This is the door over a pool robot's debris basket, and the largest surface the buyer sees. Datum: the middle of the joint with the fixed cover ahead, at the level of the deck it closes on.

- Deck outline: 275 mm wide, with the rear edge 179.5 mm back.
- The fixed cover ahead arches 23 mm high in the middle, 19 at 95 mm out and 13.5 at 120 out. The surfaces must run on.
- Two hinge arms: screws (2.9 mm) at ±70 mm, 15 and 28 mm back, on seats 10 mm up. It swings 100° about a line 33 mm ahead and 12 up.
- Latch bracket: screws (2.9 mm) at ±10 mm, 145 back, seat 9 mm up. Its heel presses upward 130 mm back.
- Latch plate in the rear face, which leans 15°: 94 mm wide at its foot, 14 mm below the deck, and 76 at its top, 20.5 mm above it. It tilts 12°, top edge inward, about a line 168.5 mm back and 10 up.
- The basket's grip stands 8.4 mm high, 93 mm back.
- Loads: 50 N pull at the rear edge when shut, 20 N knock when open.
- Full sun; 30,000 a year.

The shape is a shallow dome that continues the cover's arch, with a 1 mm gap at the joint. A front edge of the full 3 mm would swing past the cover's upper edge with only 0.1 mm to spare in the middle (34.5 mm from the hinge line against 34.4), which moulding tolerances use up. A step in the edge's underside, 1.5 mm high and 1 deep over the middle 200 mm, leaves 0.5 mm. At the rear the dome is only about 10 mm high, while the latch plate reaches 20.5 mm. A flat-topped hump about 25 mm high therefore grows out of the dome and houses the latch. The plate's opening is 2 mm larger at the top; at the sides the gap grows from 0.8 mm at the deck to 1.4 at the upper corners. When the plate tilts 12°, its top edge rises 1.2 mm, which would use up a gap of 1.2; the 2 mm leave 0.8.

ASA keeps its colour in the sun, and a polished cavity gives the gloss without paint. The wall is about 3 mm throughout.

All fixings hang from the inside, so no screw shows. Six bosses, 6.4 mm across, come down to the seats of hinge arms and bracket. Two cross ribs, 1.5 mm thick at the skin and 1.3 at the free edge, stiffen the dome. They end 12 and 10 mm above the deck, ahead of the basket's grip and behind it. A short third rib takes the bracket's heel, so that a pull on the latch does not bend the skin alone.

Ribs with two thirds of the skin's thickness would be likely to show as sink marks in the gloss, so they have half of it where they meet the skin. The bosses' walls have over 0.7 of it, so a groove 0.9 mm deep and about 1.2 wide rings each boss's root and thins the joint.

CAD program (build123d, mm):

```python
"""Lid, in the robot's coordinates: the brief's datum lies at y = 3, z = 191, and +y leads to the rear."""

import functools
import math
from build123d import *

X, Y, Z = Vector(1, 0, 0), Vector(0, 1, 0), Vector(0, 0, 1)
SIDES = (1, -1)  # left, right; the nose points to -y


def sin(degrees):
    return math.sin(math.radians(degrees))


def cos(degrees):
    return math.cos(math.radians(degrees))


def tan(degrees):
    return math.tan(math.radians(degrees))


WALL = 3
DRAFT = 0.6
PILOT = {2.9: 2.3, 3.5: 2.8, 4.2: 3.35}  # holes for thread-forming screws
RIM_Z, ROOF_Z = 191, 219
CROWN = [(-150, 8), (-130, 12.5), (-100, 17.5), (-60, 22), (-10, 23.3), (50, 22.5), (100, 19), (150, 14), (195, 8)]  # y, rise over the rim
CAMBER = [(0, 1), (45, 0.98), (95, 0.82), (120, 0.58), (145, 0.14)]  # x, share of that rise
HUMP_TOP = [(40, 214.8), (115, 216.3), (200, 216.2)]  # y, height
HUMP_Y, HUMP_Z, HUMP_NOSE, HUMP_SPREAD, HUMP_LEAN, HUMP_R = 97, 213, 35.5, 9, 41, 13  # at that height its nose is an arc about that y; the flanks spread to the rear, lean in, and round off into the top
LID_Y, LID_GAP, TAIL_Y, TAIL_TILT = 3, 1, 181.5, 15
HINGE_X = 70
ARM_SEAT_Z = 201
ARM_SCREW_YS = (18, 31)
LATCH_W = 94
LATCH_TOP_W = 76
LATCH_ZS = (177, 211.5)
BRACKET_Z = 200
BRACKET_SCREWS = [(-10, 148), (10, 148)]
HEEL_Y = 130


def facing(point, way):
    """The plane at a point that looks along way."""
    way = Vector(way)
    return Plane(point, x_dir=Y if abs(way.X) > 0.9 else X, z_dir=way)


def rod(point, way, length, d, draft=DRAFT):
    """A boss or core pin: d across at point, narrowing along way."""
    if not draft:
        return Solid.make_cylinder(d / 2, length, facing(point, way))
    return Solid.make_cone(d / 2, d / 2 - length * tan(draft), length, facing(point, way))


def hole(point, way, length, d):
    return rod(point, way, length, d, 0)


def pilot(point, way, length, screw, sizes=PILOT):
    """A deep cored hole for a thread-forming screw, with its size halfway along the thread."""
    return rod(point, way, length, sizes[screw] + 0.1, 0.55)


def polygon(points):
    return Face(Wire.make_polygon([Vector(p) for p in points]))


def rounded(w, l, r=0):
    face = Face.make_rect(w, l)
    return face.fillet_2d(min(r, min(w, l) / 2 - 0.05), face.vertices()) if r else face


def pad(point, way, depth, w, l, r=0, draft=DRAFT):
    """A rib, block or pocket: w by l at point, narrowing along way."""
    face = rounded(w, l, r).moved(Location(facing(point, way)))
    return Solid.extrude_taper(face, Vector(way) * depth, draft) if draft else Solid.extrude(face, Vector(way) * depth)


def outline(steps, place=Vector):
    """A face through these corners; a pair of points is an arc through the first to the second."""
    edges, last = [], place(*steps[0])
    for step in [*steps[1:], steps[0]]:
        ends = [place(*p) for p in step] if isinstance(step[0], tuple) else [place(*step)]
        if (ends[-1] - last).length > 1e-6:
            edges.append(Edge.make_three_point_arc(last, *ends) if len(ends) == 2 else Edge.make_line(last, *ends))
        last = ends[-1]
    return Face(Wire(edges))


def profile(steps, x=0):
    """An outline in side view."""
    return outline(steps, lambda y, z: Vector(x, y, z))


def across(steps, half=220):
    """A side view carried across the robot."""
    return Solid.extrude(profile(steps, -half), X * 2 * half)


def polar(r, angle, centre=(0, 0)):
    return centre[0] + r * cos(angle), centre[1] + r * sin(angle)


def plan(half, front, rear, r_front, r_rear, z, tilt=0, less=0):
    """A rounded outline in plan at height z, on a plane that falls to the rear by tilt; less sets it in all round."""
    half, front, rear = half - less, front / cos(tilt) + less, rear / cos(tilt) - less
    face = polygon([(-half, front), (half, front), (half, rear), (-half, rear)])
    for end, r in ((slice(0, 2), r_front), (slice(-2, None), r_rear)):
        face = face.fillet_2d(r - less, face.vertices().sort_by(Axis.Y)[end])
    return face.moved(Location((0, 0, z), (-tilt, 0, 0)))


@functools.cache
def dome(less=0):
    def arch(y, rise):
        points = [(s * x, y, RIM_Z + rise * share - less * (1 + (x / 250) ** 2)) for s, half in ((-1, CAMBER[:0:-1]), (1, CAMBER)) for x, share in half]
        feet = [points[-1], (points[-1][0], y, RIM_Z - 28), (points[0][0], y, RIM_Z - 28), points[0]]
        return Face(Wire([Edge.make_spline([Vector(p) for p in points]), *Wire.make_polygon(feet, close=False).edges()]))

    with BuildPart() as skin:
        loft([arch(*row) for row in CROWN])
        extrude(plan(138, -135.5, TAIL_Y + 1, 36, 32, RIM_Z - 14, less=less), amount=50, taper=2, mode=Mode.INTERSECT)
        fillet(skin.faces().sort_by(Axis.Z)[-1].edges(), 8 - less)
    return skin.part


def tail(less=0):
    """The leaning plane of the hump's rear face and of the latch; its z looks to the rear."""
    return Plane((0, TAIL_Y, RIM_Z), x_dir=-X, z_dir=(0, cos(TAIL_TILT), sin(TAIL_TILT))).offset(-less)


@functools.cache
def hump(less=0):
    """A ramp with a flat top. Its U-shaped edge stands on the dome in a crease."""
    def level(z):
        r, centre = HUMP_NOSE + (HUMP_Z - z) * tan(HUMP_LEAN) - less / cos(HUMP_LEAN), (0, HUMP_Y)
        x, y = polar(r, -HUMP_SPREAD, centre)
        wide = x + (TAIL_Y + 10 - y) * tan(HUMP_SPREAD)
        return outline([(-wide, TAIL_Y + 10), (-x, y), (polar(r, 270, centre), (x, y)), (wide, TAIL_Y + 10)], lambda x, y: Vector(x, y, z))

    front, middle, rear = ((y, z - less) for y, z in HUMP_TOP)
    with BuildPart() as skin:
        loft([level(RIM_Z - 2), level(ROOF_Z)], ruled=True)
        add(across([(front[0], 0), front, (middle, rear), (rear[0], 0)]), mode=Mode.INTERSECT)
        fillet(skin.faces().sort_by(Axis.Z)[-1].edges().sort_by(Axis.Y)[:-1], HUMP_R - less)
        split(bisect_by=tail(less), keep=Keep.BOTTOM)
    return skin.part


def over_rim(y0, y1):
    return pad((0, (y0 + y1) / 2, RIM_Z), Z, 60, 320, y1 - y0, draft=0)


def hanging(places, z, d):
    """Bosses from height z up into the cover or lid."""
    return [rod((x, y, z), Z, ROOF_Z - z, d, -DRAFT) for x, y in places]


def latch_outline(more, less, rise=0):
    low, high = ((z - RIM_Z) / cos(TAIL_TILT) for z in LATCH_ZS)
    face = polygon([(-LATCH_W / 2 - more, low - 4 * more), (LATCH_W / 2 + more, low - 4 * more), (LATCH_TOP_W / 2 + more, high + more + rise), (-LATCH_TOP_W / 2 - more, high + more + rise)])
    return face.fillet_2d(7 + more, face.vertices()).moved(Location(tail(less)))


@functools.cache
def make_lid():
    arms = [(s * HINGE_X, y) for s in SIDES for y in ARM_SCREW_YS]
    with BuildPart() as room:
        add([dome(WALL), hump(WALL)])
        add([Pos(0, 0, 0.9) * skin & rod((x, y, z), Z, 17, 9.2) for skin, places, z in ((dome(WALL), arms, ARM_SEAT_Z), (hump(WALL), BRACKET_SCREWS, BRACKET_Z)) for x, y in places])  # grooves round the bosses' roots, against sink marks
        add(Pos(0, 0, 1.5) * dome(WALL) & pad((0, LID_Y, RIM_Z), Z, 60, 200, 3, draft=0))  # a step under the front edge, which clears the cover as the lid swings
        add(hanging(arms, ARM_SEAT_Z, 6.4) + hanging(BRACKET_SCREWS, BRACKET_Z, 6.4), mode=Mode.SUBTRACT)
        add([pad((0, y, ROOF_Z), -Z, ROOF_Z - z, 200, 1.65) for y, z in ((48, 203), (112, 201))], mode=Mode.SUBTRACT)  # ribs, half as thick as the skin where they meet it
        add(pad((0, HEEL_Y + 3, ROOF_Z), -Z, ROOF_Z - BRACKET_Z, 30, 1.65), mode=Mode.SUBTRACT)  # the latch bracket's heel bears on it
    with BuildPart() as lid:
        add([dome(), hump()])
        add(over_rim(LID_Y + LID_GAP / 2, 200), mode=Mode.INTERSECT)
        add(room.part, mode=Mode.SUBTRACT)
        extrude(latch_outline(1.2, 5, 0.8), amount=10, mode=Mode.SUBTRACT)  # higher at the top, where the plate rises as it tilts
        add([hole((x, y, ARM_SEAT_Z), Z, 8, PILOT[2.9]) for x, y in arms] + [pilot((x, y, BRACKET_Z), Z, 14, 2.9) for x, y in BRACKET_SCREWS], mode=Mode.SUBTRACT)
    return lid.part


result = make_lid()
```
